- The fixed half of a skateboard truck: it joins the steering parts to the board.
- Datum: middle of the bolts on the flat mounting face; "ahead" is toward the pivot.
- Four 4.83 mm bolts, 41.3 mm across x 54 mm along; nuts 9.5 mm across flats, reached from below by a socket.
- Kingpin axis: 40° to the face, rising rearward. A washer with a 20 mm flat seats square to it, 3.6 mm behind and 38.9 mm below the datum.
- Kingpin: 9.53 mm, 69.85 mm under a hexagon head of 14.3 mm flats; 46 mm must stand out past the washer's seat. A 12 mm knurl under the head, 9.9 mm over its teeth, is pressed in. The head must not turn.
- Pivot cup: 16 mm across, 8.5 mm long plus a 118° point. Axis 50° to the face, rising forward; mouth 36.9 mm ahead, 20.7 mm below.
- Landing loads: 2.9 kN along the kingpin, 2.3 kN into the cup, 1 kN across it.
- Wet roads; low mass. 20,000 a year.

Two sloping axes on one flat flange make a shape for casting, and low mass makes it aluminium: A356, gravity die cast, tempered to T6 for the landings and powder coated. Along the draw, square to the mounting face, the flange's edge has 3° of draft and the flanks of the kingpin's tower and the cup's housing have about 2°; 2 mm fillets soften the roots.

A 24 mm tower carries the kingpin in a 9.55 mm hole, 22 mm long, which leaves about 2 mm of thread past the 46 mm asked for. The knurl bites in this hole. Behind it the head lies in a channel whose cheeks start 14.7 mm apart, so a 14.3 mm hexagon cannot turn. The channel is open to the back and the mounting face, which lets the pin be pressed in and hollows a heavy place.

The cup's housing is also 24 mm across, 4 mm of wall round a 16 mm socket with a drill's own point. The flange is 5 mm thick. Bolt holes, kingpin hole and socket are drilled after casting, as their angles and fits steer the board.

CAD program (CadQuery, mm):

```python
"""Baseplate. Its mounting face is z = 0; the kingpin stands square to the pivot's axis."""

from math import cos, radians, sin, tan
import cadquery as cq

bolt_pattern = (41.3, 54)  # standard short truck pattern, 1 5/8 x 2 1/8 in
bolt_hole = 5.2
pivot_angle = 50
axle_y, pivot_drop = -3, 13  # axle from the middle of the bolts, pivot tip under the mounting face
seat_y, pivot_y = 22, 72  # from the axle
pivot_depth = 10
web = 4
bushing_height = 17
preload = 1.2  # each bushing is squeezed this much, so neither goes slack with the whole rider on one truck
washer_thick = 1.5
socket_d, socket_depth, drill_point = 16, 8.5, 118  # the pivot cup's drilled socket
plate_width, plate_back, plate_front, plate_nose, nose_width, plate_corner = 60, -37, 36, 60, 22, 6
flange, boss_d, boss_edge, boss_reach = 5, 24, 1.5, 80
tower_wall, kingpin_hole, head_room, cheek_draft = 22, 9.55, 14.7, 1.5
cast_draft = 3
cast_fillet = 2
bushing_z = web / 2 - preload
washer_z = bushing_z + bushing_height
tower_z = washer_z + washer_thick
mouth_y = pivot_y - pivot_depth
axle_drop = pivot_drop + pivot_y * sin(radians(pivot_angle))
hanger_place = cq.Location((0, axle_y, -axle_drop), (1, 0, 0), pivot_angle)
tower_face = hanger_place * cq.Location((0, seat_y, tower_z))
socket_mouth = (
    hanger_place
    * cq.Location((0, mouth_y, 0), (1, 0, 0), -90)
    * cq.Location((0, 0, 0), (0, 0, 1), 180)
)
bolt_spots = [(x * bolt_pattern[0] / 2, y * bolt_pattern[1] / 2) for x, y in ((1, 1), (-1, 1), (-1, -1), (1, -1))]


def plate_outline():
    side = [(plate_width / 2, plate_back), (plate_width / 2, plate_front), (nose_width / 2, plate_nose)]
    points = [*side, *[(-x, y) for x, y in reversed(side)]]
    return cq.Sketch().polygon([*points, points[0]]).vertices().fillet(plate_corner)


def boss():
    """The kingpin's tower, and the pivot's housing: round toward the road, with drafted flanks that run into the flange."""
    draft = radians(cast_draft)
    x, y = boss_d / 2 * cos(draft), -boss_d / 2 * sin(draft)
    end_x, end_y = x + boss_reach * sin(draft), y + boss_reach * cos(draft)
    return (
        cq.Workplane("XY")
        .moveTo(-x, y)
        .threePointArc((0, -boss_d / 2), (x, y))
        .lineTo(end_x, end_y)
        .lineTo(-end_x, end_y)
        .close()
        .extrude(boss_reach)
        .faces("<Z")
        .edges()
        .fillet(boss_edge)
    )


def socket_plug(d):
    """What fills the drilled socket, from its mouth at z = 0."""
    return (
        cq.Workplane("XZ")
        .polyline([(0, 0), (d / 2, 0), (d / 2, socket_depth), (0, socket_depth + socket_d / 2 / tan(radians(drill_point / 2)))])
        .close()
        .revolve(360, (0, 0, 0), (0, 1, 0))
    )


cored = True
drilled = True

plate = cq.Workplane("XY").box(2 * plate_width, 3 * boss_reach, flange).translate((0, 0, -flange / 2))
for face in (tower_face, socket_mouth):
    plate = plate.union(boss().val().moved(face))
plate = plate.edges("|X").edges("<Z").fillet(cast_fillet)
foot = plate.faces("|Z").faces("<Z").val().innerWires()[0]
plate = plate.newObject(foot.Edges()).fillet(cast_fillet)
plate = plate.intersect(cq.Workplane("XY").placeSketch(plate_outline()).extrude(-axle_drop, taper=cast_draft))

if cored:  # a gabled channel, whose cheeks keep the kingpin's head from turning, so that it needs no spanner
    eave = head_room / 2 * tan(radians(30))
    side = [(head_room / 2, -eave), (head_room / 2 + boss_reach * tan(radians(cheek_draft)), boss_reach)]
    points = [(0, -2 * eave - boss_edge / 3), *side, *[(-x, y) for x, y in reversed(side)]]
    channel = cq.Sketch().polygon([*points, points[0]]).vertices().fillet(boss_edge)
    plate = plate.cut(
        cq.Workplane(cq.Plane(tower_face)).workplane(offset=tower_wall).placeSketch(channel).extrude(boss_reach)
    )

if drilled:
    plate = plate.cut(cq.Workplane("XY").pushPoints(bolt_spots).circle(bolt_hole / 2).extrude(-axle_drop))
    plate = plate.cut(
        cq.Workplane(cq.Plane(tower_face)).circle(kingpin_hole / 2).extrude(tower_wall + 1, both=True)
    )
    plate = plate.cut(socket_plug(socket_d).val().moved(socket_mouth))

result = plate
```
